- Keeps dust out of the electronics under the cover of a robot joint.
- The housing is a round barrel, 90 mm outside with a 3 mm wall, cut off on a slant of 22.35 degrees. The part lies on that slanted rim. On the rim's low side the floor under the electronics, 84 mm across, stands up to 7.6 mm above the rim, measured along the barrel, and the part must go round it.
- The cover's rim lies parallel above it and reaches 0.9 mm further out than the barrel. Three posts stop the cover 1.0 mm above the housing's rim, measured along the barrel, whatever lies between. Square to the rim that is 0.92 mm.
- Only three M2.5 screws pull the cover down, so the part must yield easily.
- It must stay on the housing while the cover is off for service.
- Indoors, 10 to 40 °C; 400 a year.

A slanted cut through a round barrel is an ellipse, so this is a flat elliptical ring. Its outside measures 90.9 by 98.3 mm and its opening 84.2 by 91.0 mm. That covers all but 0.1 mm of the 3 mm wall and reaches 0.45 mm past it, halfway under the cover's overhang. The 0.1 mm keeps the opening clear of the raised floor.

The posts fix the gap at 0.92 mm, square to the rim. Foam 1.5 mm thick is squeezed by nearly 40%, which takes up unevenness in both rims and still asks little of three small screws. Solid rubber squeezed that far could bow the cover between them.

The foam is closed-cell EPDM, so dust and damp can't creep through it. One sticky side holds it to the housing during service. I cut it by laser from sheet, since 400 a year need no die.

The model, in CadQuery:

```python
"""Large gasket."""

import math
import cadquery as cq

BARREL = 90
RIM = (11, 48)  # the housing's slanted rim above the branch's axis, opposite the branch and over it
RIM_WALL = 3
GASKET_T = 1.5
CAP_BEAD = 0.9

r = BARREL / 2
slant = math.atan((RIM[1] - RIM[0]) / BARREL)
outer = r + CAP_BEAD / 2
inner = r - RIM_WALL + 0.1

# The housing's slanted rim.
result = (
    cq.Workplane("XY")
    .ellipse(outer / math.cos(slant), outer, rotation_angle=90)
    .ellipse(inner / math.cos(slant), inner, rotation_angle=90)
    .extrude(GASKET_T)
)
```
